Two upright side plates carry the camera and lamps of a pipe crawler. Their front ends are joined by other pieces; their rear ends hang on hinged links with some side play, and would flap or twist.

Design the piece that joins the rear ends.

- Distance between the plates' inner faces: 124 mm, and the piece sets it.
- Plates: 5 mm thick, flat, parallel. They can be drilled to suit.
- Load: 70 N sideways, which is the 2.3 kg camera unit at three times its weight when the crawler falls on its side.
- The fitter reaches the joints only from outside the plates, one side after the other.
- It is exposed to sewage and washed down after use.
- Yearly need: 120.

A round bar is enough: 10 mm in diameter and 124 mm long, its square ends setting the distance between the plates. The 70 N load pulls or pushes along it, about 1 MPa at its threaded ends.

Each end has a blind M4 thread, 8.5 mm long, for a screw from outside. The 10 mm diameter leaves 3 mm of metal round the thread and gives the plate a flat ring to bear on.

When the first screw is tightened, the loose bar would turn with it; the second would then pass its torque through the bar and tighten the first further. Two flats, 8 mm apart and 12 mm long, at mid-length let a spanner hold it.

It is turned from bright 6061-T6 bar, so the outside needs little cutting, and is anodised against the wet.

CAD program (build123d, mm):

```python
"""Cheek tie."""

from build123d import *

RIGHT, LEFT = SIDES = (-1, 1)
TAP_DRILL = {1.6: 1.25, 2: 1.6, 2.5: 2.05, 3: 2.5, 4: 3.3, 5: 4.2, 6: 5, 8: 6.8, 12: 10.5, 20: 18.5}
BODY_X = 62
TIE_D = 10
TIE_FLATS = 8
TIE_FLAT_L = 12
END_THREAD = (4, 8.5, 10.5)
DOWN = (Align.CENTER, Align.CENTER, Align.MAX)


def turned(*points):
    """The half section of a turned piece, from (diameter, z) or (diameter, z, chamfer)."""
    spots, corners = [Vector(p[0] / 2, p[1]) for p in points], []
    for k, point in enumerate(points):
        near = spots[k - 1], spots[(k + 1) % len(spots)]
        corners += [spots[k] + (n - spots[k]).normalized() * point[2] for n in near] if len(point) > 2 else [spots[k]]
    with BuildSketch(Plane.XZ) as section:
        with BuildLine():
            Polyline(corners, close=True)
        make_face()
    return section.sketch


def mouths(points, normal):
    """Places for holes that open toward normal."""
    return Locations(*[Plane(point, z_dir=normal) for point in points])


class Thread(BasePartObject):
    """A blind tapped hole."""

    def __init__(self, size, length, hole):
        with BuildPart() as cutter:
            Cylinder(size / 2, length, align=DOWN)
            Cylinder(TAP_DRILL[size] / 2, hole, align=DOWN)
        super().__init__(cutter.part, mode=Mode.SUBTRACT)


half = BODY_X

with BuildPart() as rod:
    revolve(turned((0, -half), (TIE_D, -half, 0.3), (TIE_D, half, 0.3), (0, half)), Axis.Z)
    for side in SIDES:
        with mouths([(0, 0, side * half)], (0, 0, side)):
            Thread(*END_THREAD)
        with Locations((side * (TIE_FLATS + TIE_D) / 2, 0)):
            Box(TIE_D, TIE_D, TIE_FLAT_L, mode=Mode.SUBTRACT)  # a flat to hold it by

result = rod.part
```
